Trolley users set and free this caster's brake by foot, always pushing down. Design the pedal. Datum: the wheel's axle; "up" is towards the trolley.

- Pivots on a fixed 12.7 mm tube between fork ears 44 mm apart. The wheel's hub, 38 mm long, turns on the same tube between the ears.
- Wheel: 100.8 x 32 mm at most.
- A spring strip 23 mm wide, fixed to the fork above the wheel, runs down behind it. The pedal must push it from outside with an edge 53 mm from the axle, over a swing of 35°, from 24° above the axle's level to 11° below.
- The strip's two lugs, 29 mm across, end 46 mm behind and 23 mm above the axle and stop the pedal when off.
- Reach behind the axle: 89 mm at most. The floor is 50 mm below; keep 20 mm clear.
- Foot force 200 N, stamps of 450 N.
- Yearly need: 100,000.

Pushing down both ways calls for a see-saw with a pad at each end, and the wheel has to pass through its middle. I draw a shallow tray from 2.28 mm S355 and punch a window in its floor, which leaves two rails joined by rimmed pads.

At the pivots the tray is 43.3 mm wide outside and 38.7 mm inside, so the ears leave about 0.7 mm of side play. The window's edges stand 0.15 mm proud of the rails' inner faces, which leaves the hub about 0.4 mm. The tray narrows towards round ends. The rails are 22 mm deep at the axle, where bending is greatest, and 6.5 mm at the ends. The pivot holes are 12.9 mm, 0.2 mm over the tube.

A length of 147 mm gives each foot a pad and reaches 74 mm behind the axle. The rear edge of the window has a notch 24.5 mm wide that guides the spring strip. The horns beside it land on the strip's lugs. This edge slides under load, so the pedal is case-hardened, then zinc plated.

CAD program (OpenSCAD, mm):

```openscad
/* Pedal, about the wheel's axle. It is drawn upside down: -Z points up to the trolley, -X to the rear. When off, it is turned 14 degrees from here, rear end up. */

$fn = 96;

sleeve_d = 12.7;
pedal_l = 147;
pedal_w = 43.3;
pedal_end_w = 36.5;
pedal_waist = 28;
pedal_t = 2.28; // 13 gauge sheet
pedal_floor = -11.5;
pedal_rim = -5;
pedal_top = 9;
pedal_corner = 1.5;
pad_x = 54;
rail_knee = [54, -1.5];
rail_end = 62;
rail_r = 15;
pivot_d = sleeve_d + 0.2;
pivot_boss_r = 10.5;
window_land = 0.15;
// the notch rides on the leaf, the horns stop on its lugs
notch_x = -52.2;
notch_w = 24.5;
notch_r = 0.8;
horn_x = -50.3;

// Widest at the hub, tapering to round pads.
module pedal_plan(inset) {
    half = [
        [-pedal_l / 2, pedal_end_w / 2],
        [-pedal_waist / 2, pedal_w / 2],
        [pedal_waist / 2, pedal_w / 2],
        [pedal_l / 2, pedal_end_w / 2]
    ];
    offset(r = pedal_end_w / 2 - inset)
        offset(delta = -pedal_end_w / 2)
            polygon(concat(
                [for (p = half) [p[0], -p[1]]],
                [for (i = [3:-1:0]) half[i]]
            ));
}

// All that lies inside the drawn tray's outer face, or inside a face inset from it.
module pedal_tray(inset) {
    r = pedal_corner + pedal_t - inset;
    height = pivot_boss_r - pedal_floor + 2;
    steps = 12;
    hull()
        for (i = [0:steps]) {
            a = 90 * i / steps;
            rise = r * (1 - cos(a));
            translate([0, 0, pedal_floor + inset + rise])
                linear_extrude(height - rise)
                    pedal_plan(inset + r * (1 - sin(a)));
        }
}

// The opening for the wheel, with the notch that guides the leaf.
module pedal_window() {
    half = [
        [pad_x, pedal_w],
        [horn_x, pedal_w],
        [horn_x, notch_w / 2],
        [notch_x, notch_w / 2]
    ];
    translate([0, 0, pedal_floor - 3 * pedal_t])
        linear_extrude(6 * pedal_t)
            intersection() {
                offset(r = notch_r)
                    offset(r = -2 * notch_r)
                        offset(delta = notch_r)
                            polygon(concat(
                                half,
                                [for (i = [3:-1:0]) [half[i][0], -half[i][1]]]
                            ));
                pedal_plan(pedal_t + window_land);
            }
}

// The side profile, with the pivot boss and its bore.
module pedal_side() {
    $fn = 192;
    half = [
        [pedal_l, pedal_floor - 3 * rail_r], // deep enough to round the rails above it
        [pedal_l, pedal_rim],
        [rail_end, pedal_rim],
        rail_knee
    ];
    rotate([90, 0, 0])
        linear_extrude(2 * pedal_w, center = true)
            difference() {
                union() {
                    offset(r = rail_r)
                        offset(r = -2 * rail_r)
                            offset(delta = rail_r)
                                polygon(concat(
                                    half,
                                    [[0, pedal_top]],
                                    [for (i = [3:-1:0]) [-half[i][0], half[i][1]]]
                                ));
                    circle(r = pivot_boss_r);
                }
                circle(d = pivot_d);
            }
}

module pedal() {
    difference() {
        intersection() {
            difference() {
                pedal_tray(0);
                pedal_tray(pedal_t);
            }
            pedal_side();
        }
        pedal_window();
    }
}

pedal();
```
